- Supports the elbow end of a forearm rest on a table, with one foot on each side of the rest's upright back plate.
- Measured from that plate's rear face, + toward the back of the arm:
  - a level tab, 32 mm wide, bears on the leg from +3 to +29 mm, with M4 screws at +12 and +23;
  - the forearm's centre line is at −43.5 mm.
- The tab's underside is 13 mm above the table.
- Rubber pads under the feet: 10 mm diameter, 3 mm high.
- Load: 100 N down on the forearm's centre line, taken by this leg alone.
- It slides on the table with the rest when the length is set.
- 120 needed each year.

The forearm hangs well in front of the tab, so the leg works as a cantilever. I put the pads at −54.8 and +63.8 mm, which keeps the load between them; the front pad then carries 90 N.

Under the front of the tab the moment is 90 N × 58 mm = 5.2 N m. A plain 15 × 3 mm strip would see about 230 MPa there, above the 190 MPa yield of 5052-H32. So the strip widens steadily to the tab's 32 mm, which brings it down to 109 MPa. The highest stress is now where the widening starts, at 124 MPa.

It is lasered from 3 mm sheet and bent four times. With only 13 mm of height, the ends drop at a shallow 20° before they level out for the pads. Two 4.5 mm holes take the screws.

CAD program (CadQuery, mm):

```python
"""Rear leg. The back plate's rear face is at y = 20, with + toward the back of the arm; z = 0 is the tab's underside, 13 mm above the table."""

import math
import cadquery as cq

SHEET = 3
BEND_R = 3
THIN = 2
CORNER = 3
M4_CLEAR = 4.5
UPRIGHT_Y = 14
LEG_W = 15
FOOT_L = 14
FOOT_H = 3
REAR_LEVEL = 13
REAR_SLOPE = 20
REAR_SEAT = (-7, 56)
REAR_SCREW_Y = (32, 43)
REAR_TAB_W = 32


def sin(degrees):
    return math.sin(math.radians(degrees))


def cos(degrees):
    return math.cos(math.radians(degrees))


def polar(radius, degrees, about=(0, 0)):
    return about[0] + radius * cos(degrees), about[1] + radius * sin(degrees)


SPINE_Y = UPRIGHT_Y + SHEET
SPINE_BACK = SPINE_Y + SHEET


def leg_run(level, slope, start, seat_y):
    """The strip from start along the seat to seat_y, then down the slope to its foot, with the foot's corners rounded."""
    outer = BEND_R + SHEET
    drop = level - SHEET - FOOT_H - (2 * BEND_R + SHEET) * (1 - cos(slope))
    run = drop / sin(slope) * cos(slope) + (2 * BEND_R + SHEET) * sin(slope)
    upper = (seat_y, -outer)  # bend centres
    lower = (seat_y + run, FOOT_H - level + outer)
    return (
        cq.Workplane("YZ")
        .moveTo(start, 0)
        .lineTo(seat_y, 0)
        .threePointArc(polar(outer, 90 - slope / 2, upper), polar(outer, 90 - slope, upper))
        .lineTo(*polar(BEND_R, 270 - slope, lower))
        .threePointArc(polar(BEND_R, 270 - slope / 2, lower), polar(BEND_R, 270, lower))
        .hLine(FOOT_L)
        .vLine(-SHEET)
        .hLine(-FOOT_L)
        .threePointArc(polar(outer, 270 - slope / 2, lower), polar(outer, 270 - slope, lower))
        .lineTo(*polar(BEND_R, 90 - slope, upper))
        .threePointArc(polar(BEND_R, 90 - slope / 2, upper), polar(BEND_R, 90, upper))
        .lineTo(start, -SHEET)
        .close()
        .extrude(LEG_W / 2, both=True)
        .edges("|Z")
        .edges(">Y")
        .fillet(THIN)
    )


front, back = REAR_SEAT
middle = (front + back) / 2
side = [(LEG_W, front), (LEG_W, front + CORNER), (REAR_TAB_W, SPINE_BACK), (REAR_TAB_W, REAR_SCREW_Y[1]), (LEG_W, back - CORNER), (LEG_W, back)]
seat = (
    cq.Workplane("XY")
    .polyline([(w / 2, y) for w, y in side] + [(-w / 2, y) for w, y in side[::-1]])
    .close()
    .extrude(-SHEET)
    .edges("|Z")
    .edges("<X or >X")
    .fillet(2 * CORNER)
)

rear_run = leg_run(REAR_LEVEL, REAR_SLOPE, middle, back)
front_run = rear_run.mirror("XZ", (0, middle, 0))

leg = (
    seat.union(rear_run)
    .union(front_run)
    .copyWorkplane(cq.Workplane("XY"))
    .pushPoints([(0, y) for y in REAR_SCREW_Y])
    .hole(M4_CLEAR)
)

result = leg
```
